Compressed air at 6 bar comes to a machine from overhead, and this pipe brings it down to a shut-off valve. Measured from its lower end, the overhead joint is at 1,795 mm and two clamps on the machine's post hold it at 245 and 1,275 mm; a spare clamp-on tap, for which the pipe is not yet pierced, sits at 277 mm. Joint, clamps and valve are all made for 22 mm tube. The valve's handle and hose pull sideways with up to 50 N, 16 mm below the pipe's end. The air must stay free of rust, since it feeds small valves and suction units. The room is dry. Twenty are needed a year.

The fittings settle the outside at 22 mm; the wall and the material are mine. Stainless tube with a 1.5 mm wall sheds no rust into the valves, needs no paint, and leaves a 19 mm bore.

Pressure barely loads it: 0.6 x 19 / (2 x 1.5) = 3.8 MPa. The pull at the valve counts for more. It acts 261 mm below the lower clamp, and 50 x 261 N mm on a section modulus of 464 mm³ gives 28 MPa, still far below yield.

I leave both ends plain, for press fittings. Threads would cut into the 1.5 mm wall and need sealing. So the part is one straight length, sawn to 1,795 mm and deburred inside and out, so that no burr cuts a seal.

CAD program (CadQuery, mm):

```python
"""Air pipe."""

import cadquery as cq

PIPE_TOP = 2340
PIPE_WALL = 1.5
AIR_PIPE = dict(d=22, z0=545)

result = (
    cq.Workplane("XY")
    .circle(AIR_PIPE["d"] / 2)
    .circle(AIR_PIPE["d"] / 2 - PIPE_WALL)
    .extrude(PIPE_TOP - AIR_PIPE["z0"])
)
```
